- Joins the front and rear cross frames of a farm drone, one beam on each side.
- Datum: the beam's centre line at its front end; x runs aft along it, z up. The line climbs 20° against the frames; the beam must end square to them.
- The frames offer flat faces 15 mm inboard of the line, with M6 threads at x/z 22/18, 56/14, 12/-18 and 56/-18 in front, and 405/18, 449/18, 397/-18 and 443/-18 behind.
- A hopper load cell sits 30 mm above the line at x 335, with M4 screws 24 mm before and behind; its cable goes down through the middle.
- Two clips for folded arms sit 15 mm outboard, on M4 rivet nuts for 6 mm holes at 124/-8, 154/-19, 355/19 and 385/8.
- Worst bending is 342 N m, at the load cell.
- Outdoors, with fertiliser dust. 40,000 a year.

The seats lie 15 mm to each side and 30 mm above the line, so a 30 x 60 mm box fits them all, and a closed section also resists twist. I extrude it in 6061-T6 and saw it 465 mm long, with both ends cut at 20° to stand square to the frames.

Bending is mostly vertical, so the metal goes into 4 mm flanges and the webs stay at 2 mm. The top flange also gives the load cell's M4 screws their thread. The 12 mm cable hole makes the weakest section: about 5,650 mm³, so 342 N m gives 61 MPa, far below the alloy's yield of about 275 MPa.

M6 bolts would crush the thin webs. The 26 mm cavity therefore leaves room for a spacer sleeve round each bolt. All side holes pass through both webs, which lets one part serve left and right. Anodising keeps fertiliser off the metal.

CAD program (OpenSCAD, mm):

```openscad
// Side beam.

$fn = 96;
eps = 1;

SIDES = [-1, 1];  // left, right
CLEAR = 6.6;  // M6, ISO 273 medium

REAR_X = 485;
BEAM_W = 30;
BEAM_H = 60;
BEAM_WEB = 2;
BEAM_FLANGE = 4;
BEAM_SLOPE = 20;  // slope against the cross frames
BEAM_START = 25;
BEAM_END = REAR_X - 23;
BEAM_L = (BEAM_END - BEAM_START) / cos(BEAM_SLOPE);
BEAM_BOLTS = [
    [22, 18], [56, 14], [12, -18], [56, -18],
    [BEAM_L - 60, 18], [BEAM_L - 16, 18], [BEAM_L - 68, -18], [BEAM_L - 22, -18]
];  // along, up
CLIP_XS = [160, 368];
CLIP_EAR = 16;
CLIP_SCREW_V = 14;
RIVET_NUT = 6;  // M4: hole
CELL_SCREW = 24;
CELL_ALONG = 335;

module rounded_rectangle(w, h, r) {
    offset(r) square([w - 2 * r, h - 2 * r], center = true);
}

module beam_section() {
    difference() {
        rounded_rectangle(BEAM_W, BEAM_H, 3);
        rounded_rectangle(BEAM_W - 2 * BEAM_WEB, BEAM_H - 2 * BEAM_FLANGE, 2);
    }
}

// Side view of the beam between its sloping ends
module beam_side() {
    h = BEAM_H / 2 + eps;
    shift = h * tan(BEAM_SLOPE);
    polygon([[-shift, -h], [BEAM_L - shift, -h], [BEAM_L + shift, h], [shift, h]]);
}

// Hole across both webs
module cross_hole(d) {
    rotate([90, 0, 0]) cylinder(d = d, h = BEAM_W + 2 * eps, center = true);
}

// Hole down through the top flange
module top_hole(x, d, depth) {
    translate([x, 0, BEAM_H / 2 - depth]) cylinder(d = d, h = depth + eps);
}

module clip_nut_holes() {
    for (i = [0, 1], end = SIDES) {
        rise = SIDES[i];
        // on the beam's middle line
        translate([(CLIP_XS[i] - BEAM_START) / cos(BEAM_SLOPE), 0, 0])
            rotate([0, BEAM_SLOPE, 0])
                translate([end * CLIP_EAR, 0, rise * CLIP_SCREW_V])
                    cross_hole(RIVET_NUT);
    }
}

difference() {
    intersection() {
        translate([-20, 0, 0])
            rotate([90, 0, 90])
                linear_extrude(BEAM_L + 40) beam_section();
        rotate([90, 0, 0])
            linear_extrude(BEAM_W + 2 * eps, center = true) beam_side();
    }

    for (at = BEAM_BOLTS)
        translate([at[0], 0, at[1]]) cross_hole(CLEAR);

    clip_nut_holes();

    for (side = SIDES)
        top_hole(CELL_ALONG + side * CELL_SCREW, 4, BEAM_FLANGE + 2);
    top_hole(CELL_ALONG, 12, BEAM_FLANGE + 1);
}
```
